The wearer's liner carries a notched pin that drops into a lock block under the prosthetic socket. Design the moving piece that catches the pin by itself and lets it go when pressed.

Take the pin's axis as zero, and measure along a 14 mm cross bore that is open on one side. The pin runs in a 10 mm hole. Its notches accept a blade 2.5 mm thick. The bore's floor is at −15 mm and the block's outer face at +26 mm. A 2.5 mm dowel crosses the bore at +10 mm, its centre 5 mm below the bore's axis, and must keep your part in. A coil spring, 6.5 mm outside and 10.5 mm long when free, pushes outward from the floor. Allow 1.5 mm of travel.

Swinging the leg pulls on the pin with about 160 N (3.2 kg at 5 g). Sweat and dust reach it. 200 a year.

A single round shuttle does the catching, the guiding and the button. It is turned from 420 stainless, milled and hardened, because the blade's edge rubs on a steel pin every day in sweat.

The body is 13.8 mm, for 0.2 mm of play in the bore. Two flats leave a blade 2.5 mm thick with a 10.2 mm hole. The hole's centre lies 1.2 mm toward the button, so at rest its inner rim stands about 1.1 mm into the pin's path. Pressing by 1.2 mm centres the hole; at the full 1.5 mm, a pin of up to 9.8 mm still passes.

A notch 4 mm long runs over the dowel: 2.5 mm for the dowel and 1.5 mm for the travel, so the dowel stops the shuttle both ways. The spring sits in a pocket 7 mm wide and 5 mm deep, which leaves it 6.5 mm long at rest. The 10 mm button ends 4 mm outside the block.

CAD program (CadQuery, mm):

```python
"""Pin lock. The shuttle, along z with its top at -y. Its blade drops into a notch of the liner's pin; pressing the button centres the hole, and the pin comes out."""

import cadquery as cq

lock_bore_z = 9.5  # the bore's axis above the block's underside
lock_stop = (10, 4.5, 2.5, 24)  # the dowel that keeps the shuttle in: place along the bore, height above the block's underside, diameter, length
shuttle_bore, shuttle_play, shuttle_travel = 14, 0.2, 1.5  # the lock's inside
shuttle_y, button = (-13.5, 14, 30), (10, 1)  # its end, shoulder and button along the bore, which is z here; the button's diameter and chamfer
blade_y, blade_t, blade_root, blade_hole, blade_bite = (-5.5, 7.3), 2.5, 0.5, 10.2, 1.2  # the hole lies off the pin by the bite
lock_spring_room = (7, 5)
shuttle_r = (shuttle_bore - shuttle_play) / 2
lead_in = 0.3
root_r = 0.6  # at the shoulders of hardened shafts


def stop_flat():
    """The flat that runs over the lock's dowel: from, to, and how far below the axis."""
    y, z, d, length = lock_stop
    return y - d / 2, y + d / 2 + shuttle_travel, lock_bore_z - z - d / 2 - 0.1


end, shoulder, tip = shuttle_y
button_r = button[0] / 2
flat_from, flat_to, flat_y = stop_flat()

# the turned shaft, with the spring's room in its end
shuttle = (
    cq.Workplane("XZ")
    .moveTo(0, end)
    .lineTo(shuttle_r - 0.5, end)
    .lineTo(shuttle_r, end + 0.5)
    .lineTo(shuttle_r, shoulder)
    .lineTo(button_r + root_r, shoulder)
    .tangentArcPoint((button_r, shoulder + root_r), relative=False)
    .lineTo(button_r, tip - button[1])
    .lineTo(button_r - button[1], tip)
    .lineTo(0, tip)
    .close()
    .revolve(360, (0, 0, 0), (0, 1, 0))
    .faces("<Z")
    .workplane()
    .hole(*lock_spring_room)
)

# the blade is what stays between two windows
blade_side = (blade_t / 2 + shuttle_bore) / 2
windows = (
    cq.Workplane("YZ")
    .pushPoints([(way * blade_side, sum(blade_y) / 2) for way in (-1, 1)])
    .rect(shuttle_bore - blade_t / 2, blade_y[1] - blade_y[0])
    .extrude(shuttle_bore, both=True)
    .edges("|X")
    .fillet(blade_root)
)
flat = (
    cq.Workplane("YZ")
    .moveTo((flat_y + shuttle_bore) / 2, (flat_from + flat_to) / 2)
    .rect(shuttle_bore - flat_y, flat_to - flat_from)
    .extrude(shuttle_bore, both=True)
)
shuttle = shuttle.cut(windows).cut(flat)

# the pin's hole through the blade, countersunk at the top
shuttle = (
    shuttle.copyWorkplane(cq.Workplane("XZ", origin=(0, -blade_t / 2, blade_bite)))
    .pushPoints([(0, 0)])
    .cskHole(blade_hole, blade_hole + 2 * lead_in, 90)
)

result = shuttle
```
